A carbon filter cassette is an open sheet-metal tray, 275.2 x 475.2 mm outside and 51.2 mm high, with a carbon block in it; this part closes its top edge, lets the cleaned air out and gives a foam gasket its seat. About the cassette's middle, the gasket is a frame 15 mm wide round a 240 x 440 mm opening, and a flat deck above squeezes it from 6 to 3.8 mm. A fan sucks the air up through that deck. No air may slip in between tray and cover, the cassette must drop between posts that leave at least 302 mm one way and 483 mm the other, and it works in solvent vapour at 15 to 35 °C until it is thrown away with the spent carbon; the yearly need is 400.

The cover is a shallow lid, 280 x 480 mm and 15 mm deep, that slips over the tray and rests on its top edge. Galvanised DX51D sheet, 1.2 mm thick, needs no paint for a part with a short life. It is laser cut and folded on four sides.

The 240 x 440 mm opening leaves a frame 20 mm wide. The outer bend takes 2.4 mm of that, so 17.6 mm is flat and the 15 mm gasket lies wholly on it. The opening's corners have a 5 mm radius.

Between the lid's walls and the tray is a gap of 1.2 mm all round, which sealant fills over a 13.8 mm overlap. That closes the leak path and the folded corners, and joins the two pieces without welding near the carbon. The outside size leaves at least 3 mm in all between the closer pair of posts.

The part in FreeCAD (millimetres):

```python
"""Filter cover, drawn upside down: the gasket's face lies at z = 0, and the walls that slip over the tray point up."""

import math

import FreeCAD as App
import Part
from FreeCAD import Vector

SHEET = 1.21
RELIEF, SEAM = 0.6, 0.5  # at folded corners; sealant closes them
FILTER_L = 280
FILTER_W = 480
COVER_H = 15
GASKET_W = 15
OPEN_L, OPEN_W = FILTER_L - 2 * (GASKET_W + 5), FILTER_W - 2 * (GASKET_W + 5)  # within the gaskets


def fold_line(x, z, top, radius):
    """One face of the bent sheet in the XZ plane: down at -x, along z and up at x."""
    c = x - radius
    k = radius * math.sqrt(0.5)
    return [
        Part.LineSegment(Vector(-x, 0, top), Vector(-x, 0, z + radius)).toShape(),
        Part.Arc(Vector(-x, 0, z + radius), Vector(-c - k, 0, z + radius - k), Vector(-c, 0, z)).toShape(),
        Part.LineSegment(Vector(-c, 0, z), Vector(c, 0, z)).toShape(),
        Part.Arc(Vector(c, 0, z), Vector(c + k, 0, z + radius - k), Vector(x, 0, z + radius)).toShape(),
        Part.LineSegment(Vector(x, 0, z + radius), Vector(x, 0, top)).toShape(),
    ]


def channel(width, height, length, t=SHEET):
    """A sheet with two walls folded up, running along y."""
    x = width / 2
    radius = round(t, 1)  # inside
    outer = fold_line(x, 0, height, radius + t)
    inner = fold_line(x - t, t, height, radius)
    right = Part.LineSegment(Vector(x, 0, height), Vector(x - t, 0, height)).toShape()
    left = Part.LineSegment(Vector(t - x, 0, height), Vector(-x, 0, height)).toShape()
    section = Part.Face(Part.Wire(outer + [right] + inner[::-1] + [left]))
    section.translate(Vector(0, -length / 2, 0))
    return section.extrude(Vector(0, length, 0))


def pan(length, width, height, t=SHEET):
    """A sheet with four walls folded up; the side walls close over the end walls."""
    bend = t + round(t, 1)
    foot = bend + RELIEF
    ends = channel(length, height, width - 2 * bend, t)
    sides = channel(width, height, length - 2 * bend, t).rotated(Vector(0, 0, 0), Vector(0, 0, 1), 90)
    walls = []
    for y in (-width / 2, width / 2 - t):
        walls.append(Part.makeBox(length, t, height - foot, Vector(-length / 2, y, foot)))
    end_w = width - 2 * (t + SEAM)
    for x in (-length / 2, length / 2 - t):
        walls.append(Part.makeBox(t, end_w, height - foot, Vector(x, -end_w / 2, foot)))
    return ends.multiFuse([sides] + walls).removeSplitter()


opening = Part.makeBox(OPEN_L, OPEN_W, SHEET, Vector(-OPEN_L / 2, -OPEN_W / 2, 0))
opening = opening.makeFillet(5, [e for e in opening.Edges if e.BoundBox.ZLength > SHEET / 2])

cover = pan(FILTER_L, FILTER_W, COVER_H).cut(opening)

result = cover
Part.show(result)
```
